- Middle upright of a machine's side window, behind the joint of two clear panes.
- Datum: middle of the window, on the upper face of its lower rail.
- The upper rail's lower face is 1,560 mm higher. Both rails are 40 mm square steel tube.
- The panes lie on the inside of the frame. Their edges end 5 mm left and right of the datum and are screwed only at top and bottom.
- The panes need a flat face flush with the rails.
- Load: 500 N outward at mid-height, from something thrown or leaning inside.
- Dry hall. Four a year.

Two free pane edges need something to bear on when they are pushed outward. A 40 mm square tube matches the rails, so the faces are flush without any packing, and each pane overlaps it by 15 mm.

With a 3 mm wall the tube has a section modulus of about 4,660 mm³. The push gives 500 x 1,560 / 4 = 195,000 N mm, so 42 MPa, and it bends by about 2 mm. Solid bar would only add weight to a window that fitters lift by hand.

It is sawn square to 1,560 mm from S235 tube and welded between the rails. There are no holes, because the pane screws all sit in the rails.

CAD program (FreeCAD, mm):

```python
"""Mullion."""

import FreeCAD as App
import Part
from FreeCAD import Vector

WINDOW_TUBE = (40, 40, 3)
LOWER_WINDOW = (305, 1945)


def rounded_bar(length, w, h, radius):
    """A solid upright bar, centred on the z axis, with rounded corners."""
    box = Part.makeBox(w, h, length, Vector(-w / 2, -h / 2, 0))
    corners = [e for e in box.Edges if e.BoundBox.ZLength > length / 2]
    return box.makeFillet(radius, corners)


def bar(length, w, h, wall):
    """A length of box section."""
    outer = rounded_bar(length, w, h, 2 * wall)
    inner = rounded_bar(length, w - 2 * wall, h - 2 * wall, wall)
    return outer.cut(inner)


section = WINDOW_TUBE
length = LOWER_WINDOW[1] - LOWER_WINDOW[0] - 2 * WINDOW_TUBE[1]

result = bar(length, *section)
Part.show(result)
```
